- Connects a robot's caster beam to the pin on which the beam rocks.
- Datum: the pin's axis, at the plate's front face.
- Pin: 24.95 mm across, fixed in the plate. A 32 mm washer and an M8 screw close its front end.
- Beam: a tube whose flat rear face lies on the plate, from 30 to 70 mm below the axis. Four M6 screws pass through it, 43 mm below the axis, at ±36 and ±64 mm.
- Ground force from the casters: up to 500 N upward, anywhere from 53 mm ahead of the datum to 173 mm behind it, since the beam's ends sweep back.
- Wet and muddy.
- 300 a year.

The ground force acts ahead of the plate or behind it and tries to tilt the pin in its hole, so thickness matters most. The worst case is when the outer casters carry the load, 173 mm behind the datum. About the middle of a 20 mm plate the moment is then 500 × 163 = 81,500 N mm. The peak pressure that it causes in the hole is 6 × 81,500 / (25 × 20²) = 49 MPa, about a fifth of the yield stress of 6061-T6. At 10 mm thickness it would be about four times that.

The plate is 6061-T6, laser-cut to its outline. The 25 mm seat is reamed and the screw holes are drilled in a jig, since a laser cut through 20 mm is too rough for either.

The outline follows the loads. It is 156 mm wide along the beam, for the four screws, and narrows to 48 mm above the pin, where 15.5 mm of metal remains over the hole. Its lower edge is level with the beam's.

The part in build123d (millimetres):

```python
"""Rocker plate."""

from math import atan2, cos, tan
from build123d import *

M6_HOLE = 6.6
BEAM_Z = 170
BEAM_TUBE = (50, 40, 3)
ROCK_Z = 220
ROCKER_T, ROCKER_BOLT_X, ROCKER_BOLT_Z, ROCKER_BORE = 20, (-64, -36, 36, 64), 177, 25


def both_sides(half):
    """The corners of a symmetric outline, from those of its +x half."""
    return [*half, *[(-c[0], *c[1:]) for c in reversed(half) if c[0]]]


def outline(corners, grow=0):
    """A face from corners (x, y, radius), listed anticlockwise, and grown all round."""
    runs = []
    for before, here, after in zip(corners[-1:] + corners[:-1], corners, corners[1:] + corners[:1]):
        at = Vector(here[:2])
        a, b = (at - Vector(before[:2])).normalized(), (Vector(after[:2]) - at).normalized()
        turn = atan2(a.cross(b).Z, a.dot(b))
        way, out = (1 if turn > 0 else -1), Vector(a.Y + b.Y, -a.X - b.X).normalized()
        at += out * grow / cos(turn / 2)
        r = max(here[2] + way * grow, 0) if len(here) > 2 and here[2] else 0
        reach = r * abs(tan(turn / 2))
        runs.append((at - a * reach, at - out * way * r * (1 / cos(turn / 2) - 1), at + b * reach))
    edges = []
    for run, following in zip(runs, runs[1:] + runs[:1]):
        if (run[2] - run[0]).length > 1e-6:
            edges.append(Edge.make_three_point_arc(*run))
        if (following[0] - run[2]).length > 1e-6:
            edges.append(Edge.make_line(run[2], following[0]))
    return Face(Wire(edges))


BEAM_BOTTOM = BEAM_Z - BEAM_TUBE[1] / 2

drop = ROCK_Z - BEAM_BOTTOM
with BuildPart() as part:
    with BuildSketch():
        add(outline(both_sides([(78, -drop, 5), (78, 42 - drop, 10), (24, 28, 16)])))
        Circle(ROCKER_BORE / 2, mode=Mode.SUBTRACT)
        with Locations(*[(x, ROCKER_BOLT_Z - ROCK_Z) for x in ROCKER_BOLT_X]):
            Circle(M6_HOLE / 2, mode=Mode.SUBTRACT)
    extrude(amount=ROCKER_T)

result = part.part
```
